- One of two lengthwise beams under the deck of a flat wheeled load carrier; 40 a year.
- Datum: mid-length, underside and inner side.
- The ends weld to plates 1,668 mm apart. The deck rests on top, 200 mm up.
- A cross tube, 100 wide and 200 high, welds to the inner side at mid-length. Two more, cut to suit, weld to the outer side at ±320.
- Cables cross it in 40 mm conduits at (along, up): (0, 157), (0, 97), (±95, 42), (±610, 157).
- Trays hang below on M6 screws: 28 mm from the inner side at ±150 and ±500, and 72 mm from it at ±200 and ±720.
- Bending moment at mid-length: up to 23 kN m.

A beam 200 mm high that must weld, take cables crosswise and hold tray screws suits a stock hollow section. I take S355 tube, 200 × 100 × 5, sawn to 1,668 mm.

The weakest section is mid-length, where two 40 mm holes pierce both side walls. The upper one also shifts the neutral axis down. About 117 cm³ of section modulus remains, so 23 kN m gives about 200 MPa against a yield of 355.

The 100 mm width puts both rows of tray screws 28 mm in from the sides, on flat wall. Their M6 threads are cut straight into the 5 mm underside, which is enough for screws that only hold trays. All six cable holes run square through both walls, so each is drilled in one pass.

The part in build123d (millimetres):

```python
"""Main rail. The origin is the tube's middle: X runs along it, the inner side is at Y = -50 and the underside at Z = -100. The cables' heights below are from the floor."""

from build123d import *

CLEARANCE = 95  # floor to skins
SKIN_T = 3
FRAME_Z = CLEARANCE + SKIN_T
FRAME_H = 200
TUBE_W, TUBE_WALL = 100, 5  # EN 10219 200 x 100 x 5
PLATE_T = 20
AXLE_X = 1055
BOX_L = 402  # inside a wheel box
BULKHEAD_X = AXLE_X - BOX_L / 2 - PLATE_T
CONDUIT_HOLE = 40
POWER_Z, SIGNAL_Z, BATTERY_Z = 255, 195, 140  # heights at which cables cross the frame
MOTOR_HOLE_X = 610
BATTERY_HOLE_X = 95
RAIL_HOLES = [(0, POWER_Z), (0, SIGNAL_Z)] + [(s * x, z) for s in (-1, 1) for x, z in ((BATTERY_HOLE_X, BATTERY_Z), (MOTOR_HOLE_X, POWER_Z))]
RAIL_TAP_OFFSET, BATTERY_TRAY_SCREWS, SIDE_TRAY_SCREWS = 22, (-500, -150, 150, 500), (-720, -200, 200, 720)
DOWN = (0, 0, -1)
TOP = (Align.CENTER, Align.CENTER, Align.MAX)


def bore(d, depth):
    Cylinder(d / 2, depth, align=TOP, mode=Mode.SUBTRACT)


def tube_section(width, height, wall):
    with BuildSketch(Plane.YZ) as tube:
        RectangleRounded(width, height, 2 * wall)
        RectangleRounded(width - 2 * wall, height - 2 * wall, wall, mode=Mode.SUBTRACT)
    return tube.sketch


MID_Z = FRAME_Z + FRAME_H / 2
RAIL_TAPS = [(x, -RAIL_TAP_OFFSET) for x in BATTERY_TRAY_SCREWS] + [(x, RAIL_TAP_OFFSET) for x in SIDE_TRAY_SCREWS]


def tube_holes(cable_holes, taps):
    with Locations(*[Plane((x, -TUBE_W / 2, z - MID_Z), z_dir=(0, -1, 0)) for x, z in cable_holes]):
        bore(CONDUIT_HOLE, TUBE_W)
    with Locations(*[Plane((x, y, -FRAME_H / 2), z_dir=DOWN) for x, y in taps]):
        bore(6, TUBE_WALL)


with BuildPart() as rail:
    extrude(tube_section(TUBE_W, FRAME_H, TUBE_WALL), amount=BULKHEAD_X, both=True)
    tube_holes(RAIL_HOLES, RAIL_TAPS)

result = rail.part
```
